Please design the holder for a thin wire tube in the middle of a rotating flange. Take the flange's outer face as zero and measure inward.

The flange has a recess Ø41, 3 deep, and behind it a bore Ø20. Four M3 threads, 5.9 deep, lie on Ø32 in the recess floor. A shaft seal begins at 11.5. The tube is Ø15 outside and Ø12 inside, and its end must stand at 1.5. Its far end runs in a ball bearing, so it has to be held true. A rubber grommet for a 12 mm hole enters from the outer face.

Nothing but the grommet's 1 mm head may stand proud of that face, because another part seats on it. Grease lies behind the recess and must stay there. The only load is the twist of four wires. Yearly need: 3,000.

The tube must be held in line and stopped at a fixed depth, under a flush face. A disc Ø40.8 × 3 fills the recess, and four countersunk M3 screws lie below its surface. Sealant under the disc closes the grease room.

A boss Ø19.95 centres the hub in the Ø20 bore. It ends at 8, which is 3.5 mm short of the seal. Its inside is Ø15.06 from 1.5 to the end, so the tube is bonded over 6.5 mm with a 0.03 mm film. The front 1.5 mm keeps a bore of 12. This makes the stop for the tube and continues its bore for the grommet.

The load is small and every surface but the screw holes is round, so 6061-T6 is turned from bar and drilled. Seat and boss can be cut in one clamping, which keeps the tube true.

The part in FreeCAD (millimetres):

```python
"""Large tube hub. The flange's outer face lies at z = -79.5, and +Z points inward."""

import math
import FreeCAD as App
import Part
from FreeCAD import Vector

CLEARANCE = {2: 2.4, 2.5: 2.9, 3: 3.4, 4: 4.5, 5: 5.5, 6: 6.6, 8: 9}
SUNK_HEAD = 2.24  # ISO 10642 head, in diameters
PILOT_PLAY = 0.05
BOND_PLAY = 0.06
to_flange = 73.5
recess = 6
tube_bearing = (15, 21, 4)
tube_bore = 12
hub = 41
hub_circle = 32
hub_screw = 3
HUB_ANGLES = (0, 90, 180, 270)
HUB_THICK = 3
HUB_BOSS = 5
face = -to_flange - recess  # the output flange's face
tube = tube_bearing[0]


def polar(radius, angle):
    return radius * math.cos(math.radians(angle)), radius * math.sin(math.radians(angle))


def on_circle(diameter, angles, z=0):
    return [Vector(*polar(diameter / 2, a), z) for a in angles]


def chamfered(profile):
    """The corners (r, z) of a profile; a third number breaks that corner by so much."""
    corners = []
    for before, (r, z, *size), after in zip(profile[-1:] + profile[:-1], profile, profile[1:] + profile[:1]):
        for other in (before, after) if size else ():
            share = size[0] / math.hypot(other[0] - r, other[1] - z)
            corners.append((r + (other[0] - r) * share, z + (other[1] - z) * share))
        corners += [] if size else [(r, z)]
    return corners


def section(profile):
    """The half section of a turned piece."""
    points = [Vector(r, 0, z) for r, z in chamfered(profile)]
    return Part.Face(Part.makePolygon(points + points[:1]))


def turned(profile):
    return section(profile).revolve(Vector(0, 0, 0), Vector(0, 0, 1), 360)


def countersunk(size, length):
    """A screw hole that runs up from its head at z = 0."""
    head, hole = SUNK_HEAD * size / 2 + 0.1, CLEARANCE[size] / 2
    return turned([(0, 0), (head, 0), (hole, head - hole), (hole, length), (0, length)])


def hub_profile():
    boss, seat = tube / 2 + 2.5 - PILOT_PLAY / 2, (tube + BOND_PLAY) / 2
    return [(tube_bore / 2, face, 0.3), (hub / 2 - 0.1, face, 0.3), (hub / 2 - 0.1, face + HUB_THICK, 0.3), (boss, face + HUB_THICK), (boss, face + HUB_THICK + HUB_BOSS, 0.4),
            (seat, face + HUB_THICK + HUB_BOSS, 0.3), (seat, face + 1.5), (tube_bore / 2, face + 1.5)]


piece = turned(hub_profile())
screw_hole = countersunk(hub_screw, HUB_THICK)
for p in on_circle(hub_circle, HUB_ANGLES, face):
    piece = piece.cut(screw_hole.translated(p))

result = piece
Part.show(result)
```
